Inside a narrow robot arm a toothed belt pulls a carriage along a miniature rail. This part links the rail's guide block, the belt and the carriage housing below.

Datum: centre of the guide block's lower face; x across, y along the arm, depth downwards.

- Guide block: M3 threads, 3.3 deep, at (±7.5, ±5).
- Belt: 6 mm wide, from depth 4.3 to 10.3. Its strands run at x ±6.4, teeth inwards, with the tips at ±5.4. The right strand is clamped by a plate with two M3 screws at y ±10.5, depth 14.3; the left one must run free.
- Housing: seats at depth 19, with M3 screws from below at (0, ±5).
- Arm channel: 22 mm wide inside.
- Belt force: 55 N at most; the carriage bears 0.2 kg.
- 100 a year.

Both belt strands pass within 13 mm of each other, so the part has to hang between them: a thin plate above the belt and a web down the middle.

The plate is 20.8 x 28 mm and 2.3 mm thick. It leaves 0.6 mm to each side of the channel, and with low button heads under it still clears the belt by about 0.3 mm. The web's right face is at x 5.4, exactly at the tips of the teeth, so the clamp plate squeezes the belt flat against it. The left face is at -4.4, 1 mm away from the free strand. On the right, two round recesses let the screw heads in beside the web.

The web ends at depth 19, with two M3 threads from below for the housing. At 55 N the belt pulls about 7 mm below the guide block's face and 6.4 mm aside, which gives only 0.40 and 0.35 N m.

It is milled from 6061 aluminium in three set-ups: light to move, and strong enough for M3 threads in a web under 10 mm thick.

The model, in CadQuery:

```python
"""Slider. z points up, and the guide block's lower face lies at z 214: a depth in the brief is 214 - z."""

import cadquery as cq

BOTH = (-1, 1)
PORT = 4.83  # 10-32 UNF, a thread that this part doesn't have
PITCH = {2.5: 0.45, 3: 0.5, 4: 0.7, PORT: 0.794, 5: 0.8, 6: 1, 8: 1, 10: 1}  # M8 and M10 are fine threads
CORE = {2.5: 2.05, 3: 2.5, 4: 3.3, PORT: 4.05, 5: 4.2, 6: 5, 8: 7, 10: 9}
CLEAR = {2.5: 2.9, 3: 3.4, 4: 4.5, 5: 5.5}
BLOCK_FACE = 214
BLOCK_SCREWS = [(i * 7.5, k * 5) for i in BOTH for k in BOTH]
SLIDER_PLATE = 211.7
SLIDER_LOW = 195
SLIDER_HALF = 14
JAW_X = 5.4
CLAMP_SCREWS = [(s * 10.5, 199.7) for s in BOTH]
HOUSING_SCREW_Y = 5


def pins(plane, points, d, depth):
    """Cylinders that start on a plane, to cut holes with."""
    return plane.pushPoints(points).circle(d / 2).extrude(depth)


def tap(body, plane, points, d, depth):
    """Blind threads, drilled two and a half pitches deeper."""
    body = body.cut(pins(plane, points, d, depth))
    return body.cut(pins(plane, points, CORE[d], depth + 2.5 * PITCH[d]))


low = cq.Workplane("XY", origin=(0, 0, SLIDER_LOW))
plate = cq.Workplane("XY", origin=(0, 0, SLIDER_PLATE))
jaw = cq.Workplane("YZ", origin=(JAW_X, 0, 0))

slider = cq.Workplane("XY", origin=(-4.4, 0, SLIDER_LOW)).box(
    JAW_X + 4.4, 2 * SLIDER_HALF, SLIDER_PLATE - SLIDER_LOW, centered=(False, True, False)
)
head_room = [(x + 1, y) for x, y in BLOCK_SCREWS if x > 0]
slider = slider.cut(pins(low, head_room, 8.2, SLIDER_PLATE - SLIDER_LOW))  # room for the screw heads
slider = slider.union(
    plate.box(2 * 10.4, 2 * SLIDER_HALF, BLOCK_FACE - SLIDER_PLATE, centered=(True, True, False))
)
slider = slider.cut(pins(plate, BLOCK_SCREWS, CLEAR[3], BLOCK_FACE - SLIDER_PLATE))
slider = tap(slider, low, [(0, s * HOUSING_SCREW_Y) for s in BOTH], 3, 7)
slider = slider.cut(pins(jaw, CLAMP_SCREWS, 3, -10))

result = slider
```
